The front bearing of a servo motor, 47 mm outside, must be held endways in its shield against 100 N. Take the bearing's rear face as datum, rearward positive. The 47 mm seat ends at 1.6, in a flat hub face. The bearing's outer ring reaches inward to a diameter of 40; nothing may touch inside that. A 29 mm shaft shoulder turns within, and a 32 mm collar begins at 7. The rotor blocks all access from behind, so four M4 screws come from the front, on a 55 mm circle at 90° steps, and end at 6.2. They can't be seen from behind while they are started. In line with one of them, from radius 39 outward, the shield has two rails that stand 10.5 mm apart at the hub face and 11.5 at their rear ends. The volume is 5,000 a year.

The screws arrive from the front, so this part has to be the nut. Steel 6 mm thick leaves 4.2 mm of M4 thread, about one diameter, beyond the spigot. I blank the outline, turn the front face, then drill, tap and zinc plate.

The spigot is 46.9 mm across and centres the ring in the bearing's own seat. It stands 1.8 mm high in a 1.6 mm recess, so the plate stays 0.2 mm clear of the hub and the screws' force goes into the bearing. A relief of 41 mm diameter, 1 mm deep, keeps contact on the outer ring only. The 30 mm bore clears the turning shoulder, yet the 32 mm collar can't pass it.

A 10 mm tongue reaches to radius 44 and runs between the rails, which turns the tapped holes into line with screws that nobody can see.

CAD program (build123d, mm):

```python
"""Bearing retainer. Its spigot centres it in the bearing's seat and bears on the outer ring only; its tongue lines its holes up with the screws."""

from math import cos, radians, sin
from build123d import *

BODY = 115
RETAINER_CIRCLE = 55
RETAINER_D = 68
RETAINER_BORE = 30
RETAINER_T = 6
RETAINER_SPIGOT, RETAINER_PLAY, RING_RELIEF_D, RING_RELIEF = 1.8, 0.1, 41, 1
TONGUE_W = 10
TONGUE_R = 44
FRONT_BEARING = (25, 47, 12, 6.4)


def polar(radius, degrees):
    return radius * cos(radians(degrees)), radius * sin(radians(degrees))


SIDES = (0, 90, 180, 270)
RETAINER_PLACES = [polar(RETAINER_CIRCLE / 2, a) for a in SIDES]


def half_section(*points):
    """The half section of a round piece, from (diameter, z) corners."""
    with BuildSketch(Plane.XZ) as section:
        Polygon(*[(d / 2, z) for d, z in points], align=None)
    return section.sketch


def retainer_outline():
    with BuildSketch() as outline:
        Circle(RETAINER_D / 2)
        Rectangle(TONGUE_W, TONGUE_R, align=(Align.CENTER, Align.MAX))
        fillet(outline.vertices().filter_by(lambda v: v.Y < -1), RETAINER_T / 2)
    return outline.sketch


RETAINER_SPIGOT_PROFILE = [(FRONT_BEARING[1] - RETAINER_PLAY - 0.6, 0), (FRONT_BEARING[1] - RETAINER_PLAY, 0.3), (FRONT_BEARING[1] - RETAINER_PLAY, RETAINER_SPIGOT)]
RETAINER_RELIEF_PROFILE = [(RING_RELIEF_D, 0), (RING_RELIEF_D, RING_RELIEF)]

with BuildPart() as retainer:
    extrude(retainer_outline(), RETAINER_T)
    revolve(half_section(*RETAINER_SPIGOT_PROFILE, (BODY, RETAINER_SPIGOT), (BODY, 0)), Axis.Z, mode=Mode.SUBTRACT)
    revolve(half_section((0, 0), *RETAINER_RELIEF_PROFILE, (0, RING_RELIEF)), Axis.Z, mode=Mode.SUBTRACT)
    Hole(RETAINER_BORE / 2)
    with Locations(*RETAINER_PLACES):
        Hole(4 / 2)

result = retainer.part
```
